Two actuator joints of a moving therapy deck stand side by side on this pad, which is welded on a 100 mm wide hollow beam of the floor frame. From the pad's middle, the joints' centres lie 100 mm to each side along the beam. Each joint has a foot of 115 x 104 mm and 15 mm thick, held by four M10 x 30 screws on an 84 mm square and located by two 8 mm dowels 84 mm apart. The line through the dowels stands 34.6° off the pad's short axis, the two joints mirrored. An actuator pushes or pulls with up to 22.6 kN, 79 mm above the pad and as flat as 34° from level. The room is dry, and 15 pads are needed a year.

The pad has to hold threads and give both joints one true plane after the frame has been welded.

At 22.6 kN and 34° the level part is 18.7 kN. Acting 79 mm up, it makes 1.48 kN m, and over the 84 mm screw spacing the worst M10 sees about 12 kN with its share of the lift. An 18 mm plate of S235 takes all 15 mm of screw that pass the foot, with 3 mm to spare.

The outline is 150 x 370 mm with 20 mm corners. It leaves 17 mm from the outermost screw's axis to the long edge, and overhangs the beam by 25 mm on each side, which gives a ledge for the weld.

The blank is laser cut. Its top is faced, and its eight threads and four dowel holes are made, only after welding, since heat would move them. The dowel holes are reamed to 7.98 mm, so the pins stay in the pad when a joint is lifted off.

The part in CadQuery (millimetres):

```python
"""Base pad."""

import math
import cadquery as cq


def sin(degrees):
    return math.sin(math.radians(degrees))


def cos(degrees):
    return math.cos(math.radians(degrees))


def polar(radius, angle, across=0, z=0):
    """The point at that radius and angle, moved across counter-clockwise."""
    return cq.Vector(radius * cos(angle) - across * sin(angle), radius * sin(angle) + across * cos(angle), z)


def grid(xs, ys):
    return [(x, y) for x in xs for y in ys]


def both(size):
    return (-size, size)


DOWEL_TIGHT = 7.98
BASE_R, BASE_SPREAD = 850, 100  # lower joints: radius of each pair, half their spacing
TOP_R, TOP_SPREAD = 560, 90  # upper joints
PAD_T = 18
PAD_R = 20
BASE_PAD = (150, 370)
FRAME_SCREW = 10  # M10, tapped right through
FRAME_SCREWS, FRAME_DOWELS = grid(both(42), both(42)), grid([0], both(42))
LEG_RUN = polar(TOP_R, 60, -TOP_SPREAD) - polar(BASE_R, 0, BASE_SPREAD)  # a leg seen from above
FORK_ANGLE = math.degrees(math.atan2(-LEG_RUN.x, LEG_RUN.y))  # level and square to the leg

LOWER_FORKS = [
    cq.Location((0, side * BASE_SPREAD, 0), (0, 0, 1), side * FORK_ANGLE)
    for side in (1, -1)
]


def spots(pattern):
    """The pattern's points under both forks of the pad."""
    return [(fork * cq.Location((x, y, 0))).toTuple()[0][:2] for fork in LOWER_FORKS for x, y in pattern]


result = (
    cq.Workplane("XY")
    .box(*BASE_PAD, PAD_T, centered=(True, True, False))
    .edges("|Z")
    .fillet(PAD_R)
    .faces(">Z")
    .workplane(origin=(0, 0, PAD_T))
    .pushPoints(spots(FRAME_SCREWS))
    .hole(FRAME_SCREW)
    .faces(">Z")
    .workplane(origin=(0, 0, PAD_T))
    .pushPoints(spots(FRAME_DOWELS))
    .hole(DOWEL_TIGHT)
)
```
